- Toothed stem of the hand key that tightens a drill chuck. It stands radially on the chuck; datum is the chuck's axis.
- Hole in the nose: 6.1 mm, straight from 14.5 down to 9.9 mm radius, with a 118° drill point below. The nose surface is at 15 mm.
- Gear ring beside the hole: 30 teeth between radii 15.5 and 20.5 mm, tips 5.1 to 6.3 mm from the key's axis. A collar of 15.5 mm radius joins their inner ends. Gaps at radius 15: 2.6 mm wide at 4.8 mm from that axis, 1.2 mm at 6.8, root at 7.2. At radius 21.5: 4.3 mm at 6.3, 1.5 mm at 8.7, root at 9.2.
- Ratio wanted: 2.5.
- Handle: a 4.5 mm rod across the stem, 34.5 mm from its inner end.
- Load: 100 N on the handle, 44.75 mm off the axis; 620 N at the teeth.
- Make 100,000 a year.

The stem is cold headed from C45: the die forms the thick pinion blank on an 11.5 mm shank with little waste. The pilot is then turned, the tooth gaps milled, the cross hole drilled and the piece hardened.

The pilot is 6 mm across and 6 mm long. It bottoms in the drill point, which holds the pinion about 0.6 mm off the nose and 0.07 mm off the ring's collar, and sets the mesh. A pilot that comes out short, or a hole too deep, would let the pinion rub on the collar, so the pilot is turned 6.0 to 6.1 mm long, and the hole's straight part must end no nearer the chuck's axis than 9.9 mm. With handle and tooth loads in line, it bends at about 5.1 N m / 21.2 mm³ = 240 MPa.

A ratio of 2.5 to 30 teeth gives 12. The pinion widens from 14 to 17.5 mm, so the teeth engage 1.9 to 2.0 mm deep along the ring. Their flanks are 4 mm arcs whose feet point to where the two axes meet. The gap roots lie outside both pilot and shank, so a form cutter can run out at both ends of the pinion. The gaps widen from 1.1 to 1.7 mm at the root, so each takes two passes of the one cutter, one along each flank.

The handle hole is 4.6 mm, with 3.2 mm of steel above it.

The part in build123d (millimetres):

```python
"""Key shank, about Z, with z = 0 at the pilot's end, 9.6 mm from the chuck's axis, and +Z away from the chuck."""

from math import radians, tan
from build123d import *

EDGE = 0.5
COLLAR_D = 31
PILOT_D, PILOT_L = 6, 6  # DIN 6349, size S2
PINION_TEETH, PINION_SMALL_D, PINION_D, PINION_CONE_L, PINION_L, PINION_CHAMFER = 12, 14, 17.5, 6.5, 8.5, 0.8
FLANK_R, ROOT_ANGLE, ROOT_DISH, GAP_SPLAY = 4, 16, 0.2, 2  # arc flanks, whose feet point to the apex
SHANK_D, KEY_L = 11.5, 40
HANDLE_HOLE_D = 4.6
HANDLE_Z = 34.5
PINION_TOP = PILOT_L + PINION_L
GAP_PLACES = [(gap + 0.5) * 360 / PINION_TEETH for gap in range(PINION_TEETH)]
APEX_Z = PILOT_L - COLLAR_D / 2  # the pinion's teeth point to where the key's axis meets the chuck's


def turned(*profile):
    """A solid of revolution from points (r, z)."""
    with BuildPart() as solid:
        with BuildSketch(Plane.YZ):
            Polygon(*profile, align=None)
        revolve(axis=Axis.Z)
    return solid.part


def key_outline():
    return [(0, 0), (PILOT_D / 2 - EDGE, 0), (PILOT_D / 2, EDGE), (PILOT_D / 2, PILOT_L), (PINION_SMALL_D / 2, PILOT_L),
            (PINION_D / 2, PILOT_L + PINION_CONE_L), (PINION_D / 2, PINION_TOP - PINION_CHAMFER),
            (PINION_D / 2 - PINION_CHAMFER, PINION_TOP), (SHANK_D / 2, PINION_TOP),
            (SHANK_D / 2, KEY_L - EDGE), (SHANK_D / 2 - EDGE, KEY_L), (0, KEY_L)]


def flank_foot(z):
    """The point at that height on which a flank of the key's teeth stands."""
    return Vector((z - APEX_Z) * tan(radians(ROOT_ANGLE)), (z - APEX_Z) * tan(radians(GAP_SPLAY)), z)


def pinion_gap():
    """One tooth gap of the key: a dished root between two arcs."""
    with BuildPart() as gap:
        for x, y, z in (flank_foot(PILOT_L - 1), flank_foot(PINION_TOP + 1)):
            with BuildSketch(Plane.XY.offset(z)):
                with BuildLine():
                    mouth = JernArc((x, y), (1, 0), FLANK_R, 60) @ 1
                    mirror(about=Plane.XZ)
                    ThreePointArc((x, y), (x - ROOT_DISH, 0), (x, -y))
                    Line(mouth, (mouth.X, -mouth.Y))
                make_face()
        loft()
    return gap.part


with BuildPart() as key:
    add(turned(*key_outline()))
    with PolarLocations(0, PINION_TEETH, start_angle=GAP_PLACES[0]):
        add(pinion_gap(), mode=Mode.SUBTRACT)
    with Locations(Pos(Z=HANDLE_Z) * Rot(Y=90)):
        Hole(HANDLE_HOLE_D / 2)

result = key.part
```
